- Corner post of a welded machine cabinet that carries a heavy table plate.
- Heights are from the post's lower end. A 40 x 40 mm foot plate closes that end; a 40 x 40 mm table pad closes the top, at 547 mm.
- Horizontal 40 x 40 mm frame tubes butt against two adjacent faces, centred at 20 and 527 mm.
- On the rear pair, two 25 mm wide flat bars also butt on, centred at 68.5 and 478.5 mm.
- Thin panels close the side and rear openings and meet the post between the tubes.
- An M12 levelling stud comes up through the foot plate, on the post's axis, and stands 18 mm into the post.
- The loaded machine weighs about 135 kg. On an uneven floor two diagonal posts carry it, 660 N each.
- Indoors, painted with the frame. 80 a year.

The post has to match 40 mm tubes on two faces and leave its middle free for the levelling stud. Square tube does both: 40 x 40 mm with a 2 mm wall, in S235, which welds readily to the rest of the frame.

Strength is no issue. The section is about 297 mm², so 660 N gives 2.2 MPa. The inside is 36 mm wide, and the M12 stud passes with 12 mm to spare on every side.

The post is sawn square to 547 mm and needs no holes, because everything that meets it is welded. Both ends are closed by full-size plates. The outer corners have a 3 mm radius. Flatness at the table is left to the pads, which can be machined after welding, so an ordinary saw cut is accurate enough here.

The model, in FreeCAD:

```python
"""Upright. The origin is at the middle of its length, 273.5 mm above the lower end."""

import FreeCAD as App
import Part
from FreeCAD import Vector

TABLE_Z = 680
TABLE_T = 15
TUBE = 40
TUBE_WALL = 2
TUBE_R = 3
FOOT_Z = 100
FOOT_PLATE_T = 10
PAD_T = 8
LEG_Z, LEG_TOP = FOOT_Z + FOOT_PLATE_T, TABLE_Z - TABLE_T - PAD_T


def rounded_bar(size, radius, length):
    bar = Part.makeBox(size, size, length, Vector(-size / 2, -size / 2, -length / 2))
    corners = [e for e in bar.Edges if abs(e.Vertexes[0].Z - e.Vertexes[1].Z) > length / 2]
    return bar.makeFillet(radius, corners)


def frame_tube(length):
    outside = rounded_bar(TUBE, TUBE_R, length)
    inside = rounded_bar(TUBE - 2 * TUBE_WALL, TUBE_R - TUBE_WALL, length)
    return outside.cut(inside)


upright = frame_tube(LEG_TOP - LEG_Z)

result = upright
Part.show(result)
```
